- Keeps rain out of the electronics well between the two uprights of a surveying instrument (IP54).
- The well's mouth is 70 x 74 mm with 4 mm corners. Round it lies a flat, painted land.
- The uprights rise beside the land, 76.4 mm apart.
- A flat metal cover, 75.2 x 80 mm with 3 mm corners, closes the well. It stands on four posts inside, which hold it 0.7 mm above the land.
- The posts' screws pull on the cover 18 to 19 mm in from its edges, so the seal must not push back with more than about 50 N.
- -20 to +50 °C, sun at the edge; opened only for service.
- 1,500 a year.

The gap is fixed at 0.7 mm, so the seal must be soft enough to fill it without bending the cover. I use closed-cell foam, 1 mm thick: it is squeezed by 30% and takes up no water. At roughly 30 kPa the 840 mm² of it that lie on the land push back with about 25 N.

It is a plain frame, 75.2 x 80 mm outside, like the cover, and 3.2 mm wide. The land under the cover is only 2.6 mm wide beside the uprights. If the frame slips sideways until it touches one of them, 0.6 mm, it still covers the land to its inner edge.

The screws stand inside the well, so the frame needs no holes. A steel-rule die cuts it from sheet in one stroke and costs little, which suits 1,500 a year.

The part in CadQuery (millimetres):

```python
"""Saddle gasket."""

import cadquery as cq

GASKET_SHEET = 1
GAP_LOW = 38.2
WAIST = 40


def saddle_outline(inset=0):
    return (
        cq.Sketch()
        .rect(2 * (GAP_LOW - 0.6 - inset), 2 * (WAIST - inset))
        .vertices()
        .fillet(3)
        .reset()
    )


gasket = (
    cq.Workplane("XY")
    .placeSketch(saddle_outline())
    .extrude(GASKET_SHEET)
    .cut(cq.Workplane("XY").placeSketch(saddle_outline(3.2)).extrude(GASKET_SHEET))
)

result = gasket
```
